- Closes the top of a roof-mounted dish motor's gearbox, and hangs the whole gearbox from its tilt pivot.
- Datum: output axis at the seam; x to the nose, z up.
- Lower housing: round nose of 46.5 mm radius, straight sides 93 mm apart, rear at x −125.5. M4 screws from below at (25.4, ±30.3), (−15, ±39.5), (−100, ±39.5); 3 mm dowels at x 40 and −119.
- Upper output bearing: 40 × 12 mm, lower face z 17, a 0.5 mm shim above it; about 2 kN radial.
- Pivot: M8 bolts at x −76, z 61, on faces 98 mm apart; 7.5 kN clamp each.
- Gears inside reach z 36 between x −101 and −58.
- Two adjusting screws on the −y side, near x −40.5, z 17.5, must be reachable through an 11 mm opening, which a silicone plug snaps into and closes.
- Rain, sun and frost for ten years.
- Yearly need: 30,000.

Rain should run off and the die should open freely, so the cover is one arch from nose to tail, 57 mm high, with 3 mm walls and edges rounded by 15 mm. It is die-cast in A380 and powder coated.

The output bearing hangs from the roof in a 46 mm boss, with ribs to the sides and nose for its 2 kN. Its seat is bored to 39.98 mm, so the bearing presses in and stays with the cover during assembly.

The pivot lies 4 mm above the crest. Two triangular ears, 4 mm thick, rise to it, with round bosses out to the 98 mm faces. Boss and ear together give each M8 bolt 11.5 mm of thread.

The six screw posts join the walls and are tapped from below, so no screw hole opens to the rain. The rim is faced in one cut to seat the seal. An 11 mm hole in the side reaches the adjusting screws.

The model, in FreeCAD:

```python
"""Cover."""

import math
import FreeCAD as App
import Part
from FreeCAD import Vector


def sin(a):
    return math.sin(math.radians(a))


def cos(a):
    return math.cos(math.radians(a))


def tan(a):
    return math.tan(math.radians(a))


def polar(r, a, centre=(0, 0)):
    return (centre[0] + r * cos(a), centre[1] + r * sin(a))


SHEET = 3
BRACKET_HALF = 52
HALF, REAR, CORNER_R, WALL, DRAFT = 46.5, -125.5, 18, 3, 1.5
RIB_DRAFT = 1
CREST_X, CREST_Z, ARCH_FRONT, ARCH_REAR, COVER_EDGE, COVER_CORNER, REAR_LEAN = -62, 57, 150, 80, 15, 21, 21
PIVOT = (-76, 61)
BOSS_FACE = BRACKET_HALF - SHEET  # half of the 98 mm across the pivot's faces
EAR_R, EAR_IN, EAR_WEB = 7.5, 37.5, 4
SEAM_INSET = 7
CASE_SCREWS = [(x, side * y) for x, y in (polar(HALF - SEAM_INSET, 50), (-15, HALF - SEAM_INSET), (-100, HALF - SEAM_INSET)) for side in (-1, 1)]
CASE_THREAD = 9.5
DOWELS = [(HALF - 6.5, 0), (REAR + 6.5, 0)]
DOWEL_SLIP = 3.05
DOWEL_L = 10
STOCK = 0.4
TOP_BEARING, TOP_BEARING_Z = (17, 24.4, 40, 12), 17  # 6203
TOP_SEAT_D = TOP_BEARING[2] - 0.02  # N7; the lower bearing slides into an H7 seat
SHIM_T = 0.5
WORM_MODULE, WHEEL_TEETH, WORM_PITCH_D = 1.5, 42, 18
WORM_X = -(WORM_MODULE * WHEEL_TEETH + WORM_PITCH_D) / 2
ADJUST_Z = 17.5
PLUG_HOLE = 11
COARSE_PITCH = {2: 0.4, 3: 0.5, 4: 0.7, 8: 1.25}
TAP_DRILL = {2: 1.6, 3: 2.5, 4: 3.3, 8: 6.8}
REAM_STOCK, REAM_PAST = 0.12, 0.6


def drilled_depth(d, thread):
    """The tap drill runs on two pitches past the thread."""
    return thread + 2 * COARSE_PITCH[d]


def pilot_drill(d):
    """The stock drill, in steps of 0.1, that leaves the reamer its cut."""
    return math.floor(10 * (d - REAM_STOCK)) / 10


def turned(profile, at=(0, 0)):
    """Revolves a profile of (radius, z) about z."""
    points = [Vector(r, 0, z) for r, z in profile]
    face = Part.Face(Part.makePolygon(points + points[:1]))
    return face.revolve(Vector(0, 0, 0), Vector(0, 0, 1), 360).translated(Vector(at[0], at[1], 0))


def rounded_rectangle(centre, width, height, r, z):
    x, y = width / 2 - r, height / 2 - r
    corners = [(centre[0] + i * x, centre[1] + j * y) for i, j in ((1, 1), (-1, 1), (-1, -1), (1, -1))]
    edges = []
    for i, corner in enumerate(corners):
        start, middle, end = [Vector(*polar(r, 90 * i + a, corner), z) for a in (0, 45, 90)]
        following = Vector(*polar(r, 90 * (i + 1), corners[(i + 1) % 4]), z)
        edges += [Part.Arc(start, middle, end).toShape(), Part.makeLine(end, following)]
    return Part.Wire(edges)


def rib(xs, ys, tip, root, r, draft=RIB_DRAFT):
    """A rib or pad between xs and ys at its tip, growing toward the root."""
    centre = (sum(xs) / 2, sum(ys) / 2)
    wires = []
    for z, grown in ((tip, 0), (root, abs(tip - root) * tan(draft))):
        wires.append(rounded_rectangle(centre, abs(xs[1] - xs[0]) + 2 * grown, abs(ys[1] - ys[0]) + 2 * grown, r + grown, z))
    return Part.makeLoft(wires, True, True)


def drilled(at, d, depth, point=118):
    """A hole up from the rim, ending in the drill's point."""
    return turned([(0, -1), (d / 2, -1), (d / 2, depth), (0, depth + d / 2 / tan(point / 2))], at)


def tapped(at, d, thread):
    bore = Part.makeCylinder(d / 2, thread + 1, Vector(at[0], at[1], -1))
    return drilled(at, TAP_DRILL[d], drilled_depth(d, thread)).fuse(bore)


def reamed(at, d, depth):
    """The pilot drill runs on a little past the reamer."""
    bore = Part.makeCylinder(d / 2, depth + 1, Vector(at[0], at[1], -1))
    return drilled(at, pilot_drill(d), depth + REAM_PAST).fuse(bore)


def plan(inset, z, rear=REAR, half=HALF, corner=CORNER_R):
    """The gearbox seen along its shaft: a round nose, straight sides and rounded rear corners."""
    side = half - inset
    r = corner - inset
    left, right = (rear + r, side - r), (rear + r, r - side)
    return Part.Wire([
        Part.makeLine(Vector(0, side, z), Vector(rear + r, side, z)),
        Part.Arc(Vector(rear + r, side, z), Vector(*polar(r, 135, left), z), Vector(rear, side - r, z)).toShape(),
        Part.makeLine(Vector(rear, side - r, z), Vector(rear, r - side, z)),
        Part.Arc(Vector(rear, r - side, z), Vector(*polar(r, 225, right), z), Vector(rear + r, -side, z)).toShape(),
        Part.makeLine(Vector(rear + r, -side, z), Vector(0, -side, z)),
        Part.Arc(Vector(0, -side, z), Vector(side, 0, z), Vector(0, side, z)).toShape(),
    ])


def hood(inset):
    """The cover's skin, or with an inset the room inside it: one arch from nose to tail, with broadly rounded edges."""
    top, rear = CREST_Z + 3, REAR + inset / cos(REAR_LEAN)
    body = Part.makeLoft([plan(inset, 0, rear), plan(inset, top, rear + top * tan(REAR_LEAN), HALF - top * tan(DRAFT), COVER_CORNER)], True, True)

    def on_side(point):
        return Vector(point[0], -HALF - 5, point[1])

    front = [on_side(polar(ARCH_FRONT - inset, a, (CREST_X, CREST_Z - ARCH_FRONT))) for a in (40, 65, 90)]
    back = [on_side(polar(ARCH_REAR - inset, a, (CREST_X, CREST_Z - ARCH_REAR))) for a in (90, 127.5, 165)]
    arch = Part.Wire([
        Part.Arc(*front).toShape(),
        Part.Arc(*back).toShape(),
        Part.makeLine(back[2], on_side((-130, -5))),
        Part.makeLine(on_side((-130, -5)), on_side((60, -5))),
        Part.makeLine(on_side((60, -5)), front[0]),
    ])
    body = body.common(Part.Face(arch).extrude(Vector(0, 2 * (HALF + 5), 0)))
    crest = Vector(CREST_X, 0, CREST_Z - inset)
    brow = [e for e in body.Edges if min(v.Z for v in e.Vertexes) > 1 and (e.CenterOfMass - crest).Length > 0.1]
    return body.makeFillet(COVER_EDGE - inset, brow)


def cover_casting():
    """The cover as it leaves the die."""
    seat_top = TOP_BEARING_Z + TOP_BEARING[3] + SHIM_T
    r = TOP_BEARING[2] / 2
    height = CREST_Z - TOP_BEARING_Z
    inside = Part.makeCone(r + WALL, r + WALL + height * tan(DRAFT), height, Vector(0, 0, TOP_BEARING_Z))
    inside = inside.cut(turned([(0, TOP_BEARING_Z), (r - 0.3, TOP_BEARING_Z), (r - 0.8, seat_top - STOCK), (r - 2, seat_top - STOCK), (r - 3.5, CREST_Z), (0, CREST_Z)]))
    ribs = []
    for side in (-1, 1):
        ribs.append(rib((-1.2, 1.2), (side * (r + 1), side * HALF), TOP_BEARING_Z + 4, CREST_Z, 1, DRAFT))
    ribs.append(rib((r + 1, HALF), (-1.2, 1.2), TOP_BEARING_Z + 1, CREST_Z, 1, DRAFT))
    ribs.append(rib((PIVOT[0] - 1.2, PIVOT[0] + 1.2), (-HALF, HALF), CREST_Z - 13, CREST_Z, 1, 3))
    for x, y in CASE_SCREWS:
        pad = rib((-3.6, 9), (-3.6, 3.6), 0, CREST_Z, 3.5, 0.7)
        pad.Placement = App.Placement(Vector(x, y, 0), App.Rotation(Vector(0, 0, 1), math.degrees(math.atan2(y, max(x, 0)))))
        ribs.append(pad)
    ribs.append(rib((DOWELS[0][0] - 3.2, HALF + 4), (-3.2, 3.2), 0, CREST_Z, 3))
    ribs.append(rib((REAR - 4, DOWELS[1][0] + 3.2), (-3.2, 3.2), 0, CREST_Z, 3))
    inside = inside.multiFuse(ribs)

    # the ears' triangular web, rounded at its top
    foot, tip, tip_r = PIVOT[1] - 22, PIVOT[1] + 14.5, EAR_R + 0.5
    slope = math.degrees(math.atan2(21, tip - foot))
    centre = (PIVOT[0], tip - tip_r / sin(slope))
    right, top, left = [Vector(x, -HALF, z) for x, z in (polar(tip_r, a, centre) for a in (slope, 90, 180 - slope))]
    foot_left, foot_right = Vector(PIVOT[0] - 21, -HALF, foot), Vector(PIVOT[0] + 21, -HALF, foot)
    outline = Part.Wire([
        Part.makeLine(foot_left, foot_right),
        Part.makeLine(foot_right, right),
        Part.Arc(right, top, left).toShape(),
        Part.makeLine(left, foot_left),
    ])
    web = Part.Face(outline).extrude(Vector(0, 2 * HALF, 0))
    ears = []
    for side in (-1, 1):
        ear = web.common(rib((PIVOT[0] - 30, PIVOT[0] + 30), (side * EAR_IN, side * (EAR_IN + EAR_WEB)), PIVOT[1] + 10, foot, 1, DRAFT))
        inward = Vector(0, -side, 0)
        boss = Part.makeCone(EAR_R - 0.5, EAR_R, BOSS_FACE - EAR_IN - 2, Vector(PIVOT[0], side * BOSS_FACE, PIVOT[1]), inward)
        core = Part.makeCone(3.1, 2.5, 10, Vector(PIVOT[0], side * (BOSS_FACE + 1), PIVOT[1]), inward)
        ears.append(ear.fuse(boss).cut(core))

    cover = hood(0).fuse(ears)
    cover = cover.cut(hood(WALL))
    return cover.fuse(inside.common(hood(WALL / 2))).removeSplitter()


r, seat_top = TOP_SEAT_D / 2, TOP_BEARING_Z + TOP_BEARING[3] + SHIM_T
cover = cover_casting()
cover = cover.cut(turned([(0, TOP_BEARING_Z), (r + 0.5, TOP_BEARING_Z), (r, TOP_BEARING_Z + 0.5), (r, seat_top), (0, seat_top)]))  # seat of the 6203 bearing
for place in CASE_SCREWS:
    cover = cover.cut(tapped(place, 4, CASE_THREAD))
for place in DOWELS:
    cover = cover.cut(reamed(place, DOWEL_SLIP, DOWEL_L / 2))
for side in (-1, 1):
    cover = cover.cut(Part.makeCylinder(4, BOSS_FACE - EAR_IN + 1, Vector(PIVOT[0], side * BOSS_FACE, PIVOT[1]), Vector(0, -side, 0)))
cover = cover.cut(Part.makeCylinder(PLUG_HOLE / 2, 2 * WALL, Vector(WORM_X, -HALF, ADJUST_Z), Vector(0, 1, 0)))

result = cover
Part.show(result)
```
